At its front edge, a cabinet's side cover has to hook on blind, because no screwdriver reaches there once the front panel is on. Design the fixed half of that hook.

It mounts on a 5 mm steel tab with an M5 thread through it. Take the tab's rear face as datum. The cover carries a 2 mm steel bracket with a 6.6 mm hole. When home, the bracket's near face stands 4 mm off the tab. The fitter offers the cover up 7 mm further back and pushes it forward, so nothing may stick out more than 11 mm from the tab. He can't see the hole while he does it.

The part carries its share of a 2 kg cover and the odd knock. It is fitted with a spanner before the cover goes on. 800 a year, indoors.

A blind hook needs a point that finds its hole. The pin ends in a 3 mm long cone that narrows to 2.4 mm, so the 6.6 mm hole catches it even when the cover is offered up about 2 mm off line.

Behind the cone a plain land of 6.4 mm diameter and 4 mm length carries the bracket with 0.2 mm of play. The tip stands 10 mm off the tab, 1 mm short of the bracket in its rear position.

The collar is the bar itself, 8 mm across flats and 3 mm thick. It takes the spanner, and ends 1 mm before the bracket so that the cover is not stopped by it. The M5 stud is 6 mm long and passes right through the tab. A 1.6 mm wide relief at its shoulder lets the collar seat flat.

Everything but the hexagon is round, so it is turned from free-cutting hexagon bar and zinc plated.

The part in build123d (millimetres):

```python
"""Shell pin. Screwed into a front tab; its cone finds the hole in a side shell's bracket, where no driver reaches."""

import math
from types import SimpleNamespace
from build123d import *

SETTING = 6.6  # holes for M5 that let covers and shelves be set on the welded frame
SHELL_PIN = SimpleNamespace(thread=5, stud=6, flats=8, collar=3, nose=SETTING - 0.2, land=4, cone=3, tip=2.4, play=1)  # the bracket stands play off its collar
RELIEF = {2.5: (1.8, 1.2), 3: (2.2, 1.2), 5: (3.7, 1.6)}  # behind a turned thread: diameter and width


def sin(a):
    return math.sin(math.radians(a))


def cos(a):
    return math.cos(math.radians(a))


def polar(r, a, z=0):
    return (r * cos(a), r * sin(a), z)


def angles(count, first=0):
    return [first + 360 * k / count for k in range(count)]


def corners(points):
    """The corners of a polygon of (x, y) or (x, y, radius): the start, middle and end of each one's arc, or its one point."""
    out = []
    for k, p in enumerate(points):
        a, b, c = (Vector(*q[:2]) for q in (points[k - 1], p, points[(k + 1) % len(points)]))
        if len(p) < 3 or not p[2]:
            out.append([b])
            continue
        u, v = (a - b).normalized(), (c - b).normalized()
        half = math.acos(u.dot(v)) / 2
        out.append([b + u * (p[2] / math.tan(half)), b + (u + v).normalized() * (p[2] / math.sin(half) - p[2]), b + v * (p[2] / math.tan(half))])
    return out


def outline(points, plane=Plane.XY):
    """The face inside a polygon with rounded corners."""
    bends, edges = [[plane.from_local_coords(p) for p in c] for c in corners(points)], []
    for this, following in zip(bends, bends[1:] + bends[:1]):
        edges += [Edge.make_three_point_arc(*this)] if len(this) == 3 else []
        edges += [Edge.make_line(this[-1], following[0])] if (this[-1] - following[0]).length > 1e-6 else []
    return Face(Wire(edges))


def chamfered(section):
    """A section of (r, z) or (r, z, chamfer) as plain points."""
    out = []
    for k, p in enumerate(section):
        b = Vector(*p[:2])
        ways = [(Vector(*q[:2]) - b).normalized() * p[2] for q in (section[k - 1], section[(k + 1) % len(section)])] if len(p) > 2 else [Vector()]
        out += [((b + w).X, (b + w).Y) for w in ways]
    return out


def turned(section, mode=Mode.ADD, at=Location()):
    """Revolves a section of (r, z) or (r, z, chamfer) about z, into the part that is being built."""
    rounded(chamfered(section), mode, at)


def rounded(section, mode=Mode.ADD, at=Location()):
    """Revolves a section of (r, z) or (r, z, radius) about z, into the part that is being built."""
    add(Solid.revolve(outline(section, Plane.XZ), 360, Axis.Z).moved(at * Rot(0, 0, 173)), mode=mode)


def stud_section(d, shoulder, tip):
    """A turned thread, from the axis at its tip to its relief at the shoulder."""
    neck, wide = RELIEF[d]
    end = shoulder + math.copysign(wide, tip - shoulder)
    return [(0, tip), (d / 2, tip, (d - neck) / 2), (d / 2, end), (neck / 2, end), (neck / 2, shoulder)]


def hexagon(flats, z0, z1):
    prism([polar(flats / 2 / cos(30), a) for a in angles(6)], z0, z1)


def prism(points, z0, z1, mode=Mode.ADD, plane=Plane.XY):
    extrude(outline(points, plane.offset(z0)), amount=z1 - z0, dir=plane.z_dir, mode=mode)


def shell_pin_ends():
    """The sections of its stud and of its nose; z from the tab's face."""
    p = SHELL_PIN
    tip = p.collar + p.land + p.cone
    return stud_section(p.thread, 0, -p.stud), [(0, tip), (p.tip / 2, tip), (p.nose / 2, tip - p.cone), (p.nose / 2, p.collar)]


def make_hex_stud(flats, low, high):
    """Hexagon bar with a turned end on each side."""
    with BuildPart() as stud:
        hexagon(flats, low[-1][1], high[-1][1])
        turned(low + high[::-1])
    return stud.part


result = make_hex_stud(SHELL_PIN.flats, *shell_pin_ends())
```
